- The left forearm of a gesturing robot 0.84 m tall, between its elbow hinge and a replaceable tip.
- Datum: elbow axis, forearm hanging.
- Hinge: a bent-sheet fork whose flat underside lies 34 mm below the axis, 53 mm across and 28 mm fore and aft. It has four 3.4 mm holes at ±16 across and ±6 fore and aft, and an 8.3 mm hole in the middle.
- Tip: a flat blade, 40 x 16 mm. It begins 83 mm ahead of and 147 mm below the axis, points 44° forward of straight down, and is turned 27° about its length. Its tongue, 34 wide, 5 thick and 28 long, has four 3.4 mm cross holes at ±12.5, 7 and 22.5 mm from the shoulder.
- Load: 180 N in a fall, along the line from elbow to the arm's end, 49 mm past the joint.
- Keep it light: a small servo lifts it. Two a year.

Bent, twisted and flaring, this shape suits no cutter or simple mould, and two a year pay for no tool. It is printed in PA12.

The top matches the fork's underside and is 11 mm solid, which leaves room for four M3 inserts. An 8 mm spigot, 1.5 mm high, centres it in the fork's middle hole. Below that the forearm is hollow as far as the bend, to spare the servo. A 5 mm hole through the spigot and a 3 mm one in the back let the powder out.

The lower part is a solid 40 x 16 mm blade with edges rounded by 2.5 mm. Its slot is 0.3 mm wider and thicker than the tongue and 0.5 mm deeper. Four M3 screws cross it into inserts, with their heads sunk.

In a fall the upper pair of screw holes, the weakest place in the blade, lies 14 mm off the line of load: 180 x 14 / 1,250 mm³ = 2 MPa. Stiffness and feel set the size here, not strength.

The part in CadQuery (millimetres):

```python
"""Forearm left."""

import math
import cadquery as cq

CLEAR = {2.5: 2.9, 3: 3.4, 4: 4.5}  # clearance holes
SINK = {2.5: 5, 3: 6.2, 4: 7.5}  # counterbores
INSERT = {3: 5, 4: 8}  # lengths of the heat-set inserts; their holes are d + 1
HORN_R = 11
HORN_BOSS_D = 8
FORK_REACH = 34
FORK_HOLES = [(x, y) for x in (-16, 16) for y in (-6, 6)]
BLADE_START, BLADE_ANGLE, BLADE_TWIST = (-52, -115.5), 44, 27
BLADE_T = 16
BLADE_JOINT = 44
BLADE_EDGE = 2.5
FOREARM_KNEE = -55  # the sections below run from the outer back corner over the front
FOREARM_SECTIONS = ([(26.4, 14), (26.4, -11), (-7, -14), (-26.4, -14), (-26.4, 14)], [(22, 8), (21, -8), (10, -20), (-11, -24), (-20, 8)], [(20, 8), (20, -6), (18, -8), (-20, -8), (-20, 8)])
FOREARM_ROOM = ([(18, 2), (18, -12), (-5, -16), (-16, -16), (-16, 2)], [(17, 4), (16, -6), (8, -16), (-8, -19), (-14, 4)])
FOREARM_VENT, TONGUE, BLADE_SCREWS = (14, -47), (28, 34, 5), [(x, y) for x in (21.5, 37) for y in (-12.5, 12.5)]


def sin(degrees):
    return math.sin(math.radians(degrees))


def cos(degrees):
    return math.cos(math.radians(degrees))


# x runs down the blade, z out of its twisted flat side
BLADE = cq.Plane(
    origin=(0, *BLADE_START),
    xDir=(0, -sin(BLADE_ANGLE), -cos(BLADE_ANGLE)),
    normal=(sin(BLADE_TWIST), cos(BLADE_TWIST) * cos(BLADE_ANGLE), -cos(BLADE_TWIST) * sin(BLADE_ANGLE)),
)


def outline(corners, radius=0.0):
    """A closed wire through corners (x, y)."""
    wire = cq.Wire.makePolygon([(x, y, 0) for x, y in corners], close=True)
    return wire.fillet2D(radius, wire.Vertices()) if radius else wire


def bosses(plane, spots, d, z0, z1):
    return cq.Workplane(plane).workplane(offset=z0).pushPoints(spots).circle(d / 2).extrude(z1 - z0)


def make_forearm_left():
    """A flat blade, bent forward and twisted, that flares into facets at the elbow."""
    along, across, deep = TONGUE
    root, knee, wrist = (outline(section, BLADE_EDGE) for section in FOREARM_SECTIONS)
    cross = cq.Plane(BLADE.origin, -BLADE.yDir, -BLADE.xDir).location
    at_knee = cross * cq.Location((0, 0, -FOREARM_KNEE))
    at_joint = cross * cq.Location((0, 0, -BLADE_JOINT))

    body = cq.Solid.makeLoft(
        [root.moved(cq.Location((0, 0, -FORK_REACH))), knee.moved(at_knee), wrist.moved(cross), wrist.moved(at_joint)],
        True,
    )
    room = cq.Solid.makeLoft(
        [outline(FOREARM_ROOM[0]).moved(cq.Location((0, 0, -FORK_REACH - 11))), outline(FOREARM_ROOM[1]).moved(at_knee)],
        True,
    )
    tongue = (
        cq.Workplane(BLADE)
        .center(BLADE_JOINT - along - 0.5, 0)
        .box(along + 1.5, across + 0.3, deep + 0.3, centered=(False, True, True))
    )
    seat = BLADE_T / 2 - 3.5

    return (
        cq.Workplane(obj=body)
        .cut(cq.Workplane(obj=room))
        .union(bosses("XY", [(0, 0)], HORN_BOSS_D, -FORK_REACH, 1.5 - FORK_REACH))
        .cut(bosses("XY", [(0, 0)], 5, -FORK_REACH - 13, -HORN_R))
        .cut(bosses("XZ", [FOREARM_VENT], 3, -20, 0))  # lets the powder out
        .cut(bosses("XY", FORK_HOLES, 3 + 1, -FORK_REACH - INSERT[3] - 1.5, -FORK_REACH))
        .cut(tongue)
        .cut(bosses(BLADE, BLADE_SCREWS, CLEAR[3], 0, seat))
        .cut(bosses(BLADE, BLADE_SCREWS, SINK[3], seat, BLADE_T))
        .cut(bosses(BLADE, BLADE_SCREWS, 4, -BLADE_T, 0))
    )


result = make_forearm_left()
```
